While a pump brakes, a resistor behind its controller's fan gives off up to 250 W. That hot air must leave through the cover without reaching the mains parts below and behind.

- Datum: x from the centre line, y back from the front, z up from the bench.
- Bulkhead's rear face: y 360, with M3 clearance holes at x -36 and 58, z 71.6; screws come from the front. It ends at x ±70; beyond, foam dams close the case, with their rear faces at y 354.
- Resistor with terminals: x -36 to 56, z 70 to 110, back to y 399. Its leads enter through a grommet, 24 across, at (-48, 102).
- Cover's underside: z 120.79. Its slots span x 18.5 to 84.5, from y 353 backwards.
- Mains parts: up to z 48 below, and from y 448 behind.
- It is lifted out with the bulkhead, between case flanges at x ±88.
- 1,500 a year.

I need a scoop: a floor under the resistor, a back and two sides, open towards the fan and the cover. Folded steel stands the heat, so it is 1.21 mm DC01, punched, folded and zinc-plated.

The floor lies at z 66, which leaves 2.8 mm under the resistor. The back stands 45 mm behind the bulkhead, 5 mm clear of the terminals. On the left, the side at x -64 just takes in the grommet. On the right, x 86 takes in the last slots and still passes the case flange with 2 mm to spare.

The walls are 54.5 mm high and end 0.3 mm below the cover, so the duct doesn't hold the cover up. The corners stay unwelded, but walls no longer than their bends would leave slits of about 2.5 mm, which are too wide: two of them, 52 mm high, make 260 mm², against some 1,500 mm² of slots above the duct. So the sides and the back each run 1.5 mm further into the corners above the bends, which leaves slits of 0.4 mm. Two 16 mm tabs fold up against the bulkhead and have tapped collars, since their screws come from the other side.

At the front right, the bulkhead ends at x 70 and the side stands at x 86. With nothing between them, hot air would get round the front edges, through the 6 mm behind the foam dam, and down to the mains parts. That gap is 6 x 54.5 mm beside the duct and 6 x 16 mm below it, about 420 mm² or over a quarter of the slots' area. So the right side has a flap 19 mm wide, folded inwards at its front edge, from z 70.2 to the top; it reaches x 67, behind the bulkhead's edge. It can't start lower, since its relief must stay clear of the floor's bend. That leaves a leak of 3 x 16 mm under the flap, about 50 mm² or 3% of the slots' area.

The model, in build123d:

```python
"""Brake duct. Its origin is on the bulkhead's rear face, level with the floor's underside: x 0, y 360, z 66 from the brief's datum."""

from build123d import *

T, BEND_R = 1.21, 1
BEND = T + BEND_R
FLANGE = 12
SCREW_EDGE = 5.6
RELIEF_W, RELIEF_DEPTH, SCREW_RELIEF = 2, 0.8, 10
M3 = 3
COLLAR_H = 1.1
FOOT_H = 12
CASE_H = 110
TOP = FOOT_H + CASE_H
LID = TOP - T
SEAM = 0.3
BULKHEAD_Y = 360
DUCT_X, DUCT_Z, DUCT_L, DUCT_TABS, DUCT_TAB_W = (-64, 86), 66, 45, (-36, 58), 16
DUCT_FLAP = 19  # reaches behind the bulkhead's edge, which is at x 70
UP = (0, 0, 1)
LEFT = (-1, 0, 0)
RIGHT = (1, 0, 0)
FORE = (0, -1, 0)
CUT = Mode.SUBTRACT


def seat(x, y, z, way):
    """A place whose z points this way; on an upright face its y points up."""
    return Plane((x, y, z), RIGHT if way[2] else Vector(UP).cross(Vector(way)), way).location


DUCT = Pos(0, BULKHEAD_Y, DUCT_Z)
BULKHEAD_DUCT = [seat(x, BULKHEAD_Y - T, DUCT_Z + SCREW_EDGE, FORE) for x in DUCT_TABS]


def span(size):
    return size if isinstance(size, tuple) else (-size / 2, size / 2)


def block(x, y, z, mode=Mode.ADD):
    """A box; each size is a pair of limits, or a width about the origin."""
    limits = [span(size) for size in (x, y, z)]
    with Locations(tuple(sum(ends) / 2 for ends in limits)):
        Box(*(abs(b - a) for a, b in limits), mode=mode)


def rounds(d, z, points=((0, 0),), mode=Mode.ADD):
    """Cylinders along z, between two heights."""
    with Locations(*[(x, y, min(z)) for x, y in points]):
        Cylinder(d / 2, max(z) - min(z), align=(Align.CENTER, Align.CENTER, Align.MIN), mode=mode)


def local(place, seats):
    return [place.inverse() * one for one in seats]


def collars(seats, depth=T):
    """Drawn and tapped collars in the sheet whose face lies this deep under the screws' seats."""
    with Locations(*seats):
        rounds(M3 + T, (-depth - T - COLLAR_H, -depth - T))
        rounds(M3, (-depth - T - COLLAR_H, -depth), mode=CUT)


def flange(start, end, height, screws=(), up=UP):
    """A square fold along the outer corner from start to end, with the sheet on its left; it is relieved at its ends and at each screw."""
    along = Vector(end) - Vector(start)
    plane, length = Plane(start, along, up), along.length
    with Locations(plane):
        block((0, length), (-BEND, BEND), (0, T), CUT)
        for ends in (-RELIEF_W, 0), (length, length + RELIEF_W):
            block(ends, (-BEND, BEND + RELIEF_DEPTH), (0, T), CUT)
    with BuildSketch(Plane(start, plane.y_dir, plane.x_dir)) as section:
        with BuildLine():
            Polyline((0, BEND), (0, height), (T, height), (T, BEND))
            CenterArc((BEND, BEND), BEND_R, 180, 90)
            Line((BEND, T), (BEND, 0))
            CenterArc((BEND, BEND), BEND, 180, 90)
        make_face()
    extrude(section.sketch, length, plane.x_dir)
    for screw in screws:
        collars([screw])
        with Locations(plane.location * Pos(plane.to_local_coords(screw.position).X, 0)):
            block(SCREW_RELIEF, (0, BEND), (0, BEND), CUT)


(left, right), height = DUCT_X, LID - SEAM - DUCT_Z
with BuildPart() as duct:
    block((left + BEND, right - BEND), (0, DUCT_L - BEND), (0, T))
    flange((right, 0), (right, DUCT_L - BEND - RELIEF_DEPTH), height)
    flange((right, 0, BEND + RELIEF_W), (right, 0, height), DUCT_FLAP, up=LEFT)  # closes the front beside the bulkhead
    flange((left, DUCT_L - BEND - RELIEF_DEPTH), (left, 0), height)
    flange((right - BEND - RELIEF_DEPTH, DUCT_L), (left + BEND + RELIEF_DEPTH, DUCT_L), height)
    for side in (left, left + T), (right - T, right):  # above the bends, sides and back run on into the corners
        block(side, (DUCT_L - BEND - RELIEF_DEPTH, DUCT_L - T - SEAM), (BEND, height))
    block((left + T + SEAM, right - T - SEAM), (DUCT_L - T, DUCT_L), (BEND, height))
    for x, screw in zip(DUCT_TABS, local(DUCT, BULKHEAD_DUCT)):
        flange((x - DUCT_TAB_W / 2, 0), (x + DUCT_TAB_W / 2, 0), FLANGE, [screw])

result = duct.part
```
